- Clamps a line conductor onto a flat copper terminal, outdoors.
- Terminal pad: 42 wide and 24 along the conductor, with an M10 carriage bolt through its centre.
- Conductors, copper or aluminium, one at a time: anything from 5 to 14 mm in diameter, lying beside the bolt.
- Bolt tightened to 25 N m, which gives about 12.5 kN. Nut and spring washer (18 mm across) sit on this part.
- It mustn't turn while the nut is tightened, because the lineman has one hand free.
- Quantity: 40,000 a year, two per product.

No single groove suits both 5 and 14 mm, so the keeper has one on each side of the bolt: 14 mm round and 5 mm deep for conductors of 9 to 14, and 9 mm round and 4.5 mm deep for 5 to 9.

With one conductor in place the keeper must tilt until its far edge rests on the pad. A 14 mm conductor stands 9 mm proud of its groove, over about 34 mm to that edge, so the tilt is 15°. The back is therefore a saddle of 12 mm radius for the nut to work on, relieved for the tilted washer, and the bolt hole is a slot of 17 x 11 mm.

Tabs hang 8 mm down beside the pad with 1 mm of play and stop it turning.

Those curves and tabs suit investment casting. Tin plating suits aluminium bronze to both conductor metals.

The bolt's 12.5 kN sets the keeper's length and its alloy. The bolt pulls 13 mm from the conductor and 21 mm from the pad's edge, which bends the keeper with 12.5 x 13 x 21 / 34 = 100 N m. A keeper 22 mm long would stay within the pad, but the metal beside its slot, about 10 mm wide in all and 13 mm thick, would see about 355 MPa, and cast aluminium bronze yields at 180 to 250. So the keeper is 30 mm along the conductor and overhangs the pad by 3 mm at each end. That leaves about 18 mm beside the slot, and the stress is about 200 MPa. It is cast in CuAl10Fe5Ni5, which yields at 250 MPa. The washer's relief is only 19 mm across, to spare the metal on both sides of it.

The part in build123d (millimetres):

```python
"""Keeper, investment-cast in CuAl10Fe5Ni5 and tinned."""

from build123d import *

BOLT_HOLE = 11
CLAMP_W = 42
KEEPER_L, KEEPER_T, KEEPER_RIM, TAB_L, TAB_T, TAB_H = 30, 13, 3, 11, 3, 8  # longer than the pad, for strength beside the bolt slot
GROOVES = [(13, -2, 14), (-10.5, 0, 9)]  # centre and diameter: for conductors of 9 to 14 (50 to 120 mm2) and of 5 to 9
SADDLE_R, SADDLE_H, ROCK, ROCK_HOLE, ROCK_SHIFT = 12, 1.2, 15, 17, 1  # the keeper rocks under its nut until its far edge is down as a heel
WASHER_ROOM = 19  # across, for a spring washer of 18
LOW, HIGH = (Align.CENTER, Align.CENTER, Align.MIN), (Align.CENTER, Align.CENTER, Align.MAX)

half = CLAMP_W / 2 + 1
with BuildPart() as keeper:
    with BuildSketch():
        Rectangle(KEEPER_L, 2 * (half + TAB_T))
    extrude(amount=KEEPER_RIM)
    with BuildSketch(Plane.XY.offset(KEEPER_RIM)):
        Rectangle(KEEPER_L, 2 * (half + TAB_T))
    with BuildSketch(Plane.XY.offset(KEEPER_T - SADDLE_H)):
        Rectangle(KEEPER_L - 2, CLAMP_W - 6)
    loft()
    with BuildSketch(Plane.YZ.shift_origin((0, 0, KEEPER_T - SADDLE_H))):
        with Locations((0, SADDLE_H - SADDLE_R)):
            Circle(SADDLE_R)
        split(bisect_by=Plane.ZX)
    extrude(amount=KEEPER_L / 2 - 1, both=True)
    with Locations((0, half + TAB_T / 2), (0, -half - TAB_T / 2)):
        Box(TAB_L, TAB_T, TAB_H, align=HIGH)
    for y, z, d in GROOVES:
        with Locations((0, y, z)):
            Cylinder(d / 2, KEEPER_L, rotation=(0, 90, 0), mode=Mode.SUBTRACT)
    with BuildSketch(Pos(0, ROCK_SHIFT)):
        SlotOverall(ROCK_HOLE, BOLT_HOLE, rotation=90)
    extrude(amount=KEEPER_T + 1, mode=Mode.SUBTRACT)
    with Locations(Pos(0, 0, KEEPER_T - SADDLE_R) * Rot(-ROCK, 0, 0) * Pos(0, ROCK_SHIFT, SADDLE_R - 0.1)):
        Cylinder(WASHER_ROOM / 2, KEEPER_T, align=LOW, mode=Mode.SUBTRACT)  # room for the washer over the thickest conductor

result = keeper.part
```
